Vapour of water and ethanol leaves a heated vacuum chamber, at up to 60 °C and down to 20 mbar, through a line to a valve beside it. Measured from the chamber's axis and the bench, the chamber's barb points straight outward at height 180 and ends 149 from the axis; the valve's barb points upward, 190 from the axis in the same direction, between heights 86 and 106. Both barbs have a root of 8.3 and a crest of 9, the line is pulled off by hand for service, it must not flatten under the outside air, and 2,000 are needed each year.

The line makes one quarter turn, from outward to downward, so a cut length of extruded hose does it without a fitting. FKM stands warm ethanol vapour and stretches over the barbs.

The bore is 8 mm, so root and crest stretch it by 4 and 12.5%, which seals without a clamp. I make the wall 3 mm, 14 outside. With so thick a wall for its bore, the hose keeps its round shape under 1 bar from outside, also in the bend.

The bend's radius is 36 mm, or 2.6 outside diameters. There are 41 mm between the chamber barb's end and the valve's axis, so a bend of three diameters, 42 mm, would begin on the barb and lever at it. The length along the middle is about 132 mm.

The model, in CadQuery:

```python
"""Suction hose."""

import cadquery as cq

belt_z = 38
port_angle = 128
port_z = 180
vacuum_hose_d = 14
hose_bore = 8
suction_bend = 36
valve_at, valve_h = 190, 48
suction_way = [(134, port_z), (valve_at, port_z), (valve_at, belt_z + valve_h + 2)]

line = (
    cq.Workplane("XZ")
    .moveTo(*suction_way[0])
    .lineTo(valve_at - suction_bend, port_z)
    .tangentArcPoint((suction_bend, -suction_bend), relative=True)
    .lineTo(*suction_way[2])
)

result = (
    cq.Workplane("YZ", origin=(suction_way[0][0], 0, port_z))
    .circle(vacuum_hose_d / 2)
    .circle(hose_bore / 2)
    .sweep(line)
    .rotate((0, 0, 0), (0, 0, 1), port_angle)
)
```
